- One of two side-by-side levers that turn a grab's shell: each takes half of the cylinder's push and half of a timing link's force.
- Datum: shell hinge axis, shell open; x outward, z up.
- Torque tube: 194 mm, at (197, 24); welded.
- Rod pin: 60 mm less 0.25 mm of play, at (151, 193); 138 kN per lever.
- Timing pin: 80 mm less 0.25 mm of play, at (−130, 8); 303 kN per lever if a shell jams.
- The levers stand 78 mm apart.
- Rod guard: 159 mm tube round the cylinder, starting 98 mm from the rod pin. Seen from the lever, it swings from 96° to 180°.
- The other shell's lever lies in the same plane. Seen from this lever, its end, 85 mm in radius, moves from (−300, −130) open to (−17, −180) shut.
- No boring after welding.
- 80 a year.

The jammed link sets the size. In 31.8 mm plate, 303 kN on an 80 mm pin bears 119 MPa. With an end of 85 mm radius, 45 mm of steel remains each side of the hole, and the net section sees 106 MPa. The arm behind it works harder. With the shells shut, the link's force runs along the line to the other lever's end, 160 mm off the middle of the arm where it is 192 mm deep: 249 MPa of bending and 26 MPa of direct load, 275 MPa in all. S355 of this thickness yields at 345 MPa, so it carries that, and it welds well to the tube. The rod pin's end needs only 62 mm of radius, for 72 MPa of bearing.

The outline wraps these two ends and a ring of 120 mm radius round the tube. Two hollows are cut into it: one of 50 mm radius between the pins, where the rod guard swings in, and one of 110 mm below, where the other shell's lever passes.

The plate is cut, then all three holes are machined in one setting, with the tube's 0.4 mm large. The pair is welded on with a mandrel through the pin holes, since nothing can be bored later. Three 8 mm holes hold the plate down on the mill.

The model, in build123d:

```python
"""Left lever, shell open: x runs outward from the grab's centre plane, y up from the shell's lip, and z = 0 is the middle of the plate.
The hinge axis, from which the brief measures, lies at HINGE, (155, 284)."""

from collections import namedtuple
from math import asin, atan2, cos, degrees, hypot, radians, sin
from build123d import *

T25 = 25.4
T32 = 31.75
Thread = namedtuple("Thread", "d pitch drill")
M42_FINE = Thread(42, 3, 39)
M48_FINE = Thread(48, 3, 45)
LEAD_IN = 1  # chamfer at the mouths of the two pin holes
EDGE_BREAK = 0.3  # cut edges are dressed with a hand grinder or scraper before painting


def polar(radius, angle, about=(0, 0)):
    return about[0] + radius * cos(radians(angle)), about[1] + radius * sin(radians(angle))


def heading(a, b):
    return degrees(atan2(b[1] - a[1], b[0] - a[0]))


def apart(a, b):
    return hypot(b[0] - a[0], b[1] - a[1])


SHELL_SWING = 82
LIP_X = 1062
HINGE_X = 155
HINGE = (HINGE_X, (HINGE_X + (LIP_X - HINGE_X) * cos(radians(SHELL_SWING))) / sin(radians(SHELL_SWING)))  # the lips meet on the centre plane
TUBE = (352, 308)
TUBE_D = 194
WELD_GAP = 0.4  # on the diameter, where one welded piece sits in another; the welder dresses a tight one
LUG_GAP = 84
LEVER_RING_R = 120
LEVER_R = 62
ROD_PIN = polar(245, 52, HINGE)
LEFT_THROAT = (188, 447, -50)
LEFT_BELLY, TIMING_R = (165, 103, -110), 85  # the hollow clears the other shell's lever
TIMING_ARM, TIMING_ANGLE = 130, 44.5  # a crossed link on two equal arms; it stalls at 606 kN if one shell is blocked at full pressure
UPPER_TIMING = polar(TIMING_ARM, 180 - TIMING_ANGLE + SHELL_SWING / 2, HINGE)  # on the left shell
FORK_GAP = 78  # between the two levers
JIG_HOLE = 8
LEFT_LEVER_JIG = [(150, 345), (210, 250), (365, 430)]
Pin = namedtuple("Pin", "d play grip head_d head_h flat thread greased")
PIN_FLOAT = 1.5  # the nut seats on the pin's shoulder, and leaves the welded fork free
PIN_PLAY = 0.25  # plates that share an axis are bored first, and welded in last on one ground mandrel
HINGE_PIN = Pin(70, PIN_PLAY, LUG_GAP + 2 * T25 + PIN_FLOAT, 105, 18, 45, M48_FINE, True)
CLEVIS_PIN = Pin(60, PIN_PLAY, FORK_GAP + 2 * T32 + PIN_FLOAT, 82, 14, 34, M42_FINE, False)
TIMING_PIN = HINGE_PIN._replace(d=80, grip=CLEVIS_PIN.grip)


def wrapped(circles):
    """The outline that runs anticlockwise round circles (x, y, radius) on their tangents: 0 is a corner, a negative radius a hollow."""
    ways = [heading(a, b) - 90 - degrees(asin((b[2] - a[2]) / apart(a, b))) for a, b in zip(circles, circles[1:] + circles[:1])]
    with BuildSketch(mode=Mode.PRIVATE) as sketch:
        with BuildLine():
            for k, circle in enumerate(circles):
                before, radius = circles[k - 1], circle[2]
                Line(polar(before[2], ways[k - 1], before), polar(radius, ways[k - 1], circle))
                if radius:
                    turn = (ways[k] - ways[k - 1]) % (360 if radius > 0 else -360)
                    ThreePointArc(*[polar(radius, ways[k - 1] + turn * share, circle) for share in (0, 0.5, 1)])
        make_face()
    return sketch.sketch


def rims(part, d, *heights):
    """The round edges of that diameter, at those heights or at any."""
    return [edge for edge in part.edges().filter_by(GeomType.CIRCLE)
            if abs(2 * edge.radius - d) < 0.001 and (not heights or any(abs(edge.arc_center.Z - z) < 0.001 for z in heights))]


def jig_holes(places):
    with Locations(*places):
        Hole(JIG_HOLE / 2)


def break_edges(plate):
    chamfer(plate.faces().filter_by(Axis.Z).edges(), EDGE_BREAK)


def lever(timing_pin, throat, jig, *belly):
    """Rings the tube, and takes the cylinder's rod and the timing link"""
    with BuildPart() as part:
        extrude(wrapped([(*TUBE, LEVER_RING_R), (*ROD_PIN, LEVER_R), throat, (*timing_pin, TIMING_R), *belly]), amount=T32 / 2, both=True)
        break_edges(part)
        with Locations(TUBE):
            Hole((TUBE_D + WELD_GAP) / 2)
        with Locations(ROD_PIN):
            Hole(CLEVIS_PIN.d / 2)
        with Locations(timing_pin):
            Hole(TIMING_PIN.d / 2)
        chamfer(rims(part, CLEVIS_PIN.d) + rims(part, TIMING_PIN.d), LEAD_IN)
        jig_holes(jig)
    return part.part


result = lever(UPPER_TIMING, LEFT_THROAT, LEFT_LEVER_JIG, LEFT_BELLY)
```
